- If a limit switch fails in a bed actuator, this part stops the drive nut at the front end of the lead screw. Estimated force: 10 kN forward, rarely.
- Datum: the end of the screw's 14 mm thread. Ahead of it stands a nose 6.8 mm long, 10 mm across, with two flats 8.2 mm apart and an M6 hole in its end.
- An M6 screw with a washer 18 mm across and 1.6 mm thick closes the end.
- The nut arrives turning relative to the screw, and mustn't loosen that M6 screw.
- The part also carries a loose plastic guide ring: bore 14.2 mm, length 3.7 mm.
- Everything moves inside a tube of 20 mm bore.
- 30,000 a year; greased, indoors.

The nut pushes this collar off the screw's end, so the force has to pass through it into washer and M6 screw. The nut's friction also tries to turn it. A bore with two flats, 10.15 mm across and 8.35 over the flats, takes that turning, so none reaches the screw.

Such a bore is slow to cut but costs nothing extra in a press tool. The collar is therefore pressed and sintered from steel powder, then tumbled.

The flange is 19 mm across, which gives the nut a wide face and clears the 20 mm tube by 0.5 mm all round. It is 3 mm thick. The neck is 14 mm across and carries the guide ring over its remaining 4 mm, with 0.3 mm of end play. The neck's section is 80 mm², so 10 kN give 125 MPa.

At 7 mm the collar is 0.2 mm longer than the nose, so the washer clamps the collar and not the screw's end.

The part in OpenSCAD (millimetres):

```openscad
// Stop collar.
// The nut's stop. Its flats take the nut's friction, so that this can't undo
// the tip screw; the tip guide rides on its neck.

$fn = 96;
eps = 0.01;

SHANK_D = 10;
SHANK_FLATS = 8.2;
COLLAR_D = 19;
COLLAR_T = 3;
COLLAR_NECK = 14;
COLLAR_L = 7;

module flatted(d, across) {
    intersection() {
        circle(d = d);
        square([d + 1, across], center = true);
    }
}

COLLAR_BORE = [SHANK_D + 0.15, SHANK_FLATS + 0.15];

// (radius, z) points, to be revolved about Z.
COLLAR_PROFILE = [
    [0, 0],
    [COLLAR_D / 2, 0],
    [COLLAR_D / 2, COLLAR_T],
    [COLLAR_NECK / 2 + 0.3, COLLAR_T],
    [COLLAR_NECK / 2, COLLAR_T + 0.3],
    [COLLAR_NECK / 2, COLLAR_L],
    [0, COLLAR_L]
];

module stop_collar() {
    difference() {
        rotate_extrude() polygon(COLLAR_PROFILE);
        translate([0, 0, -eps])
            linear_extrude(COLLAR_L + 2 * eps)
                flatted(COLLAR_BORE[0], COLLAR_BORE[1]);
    }
}

stop_collar();
```
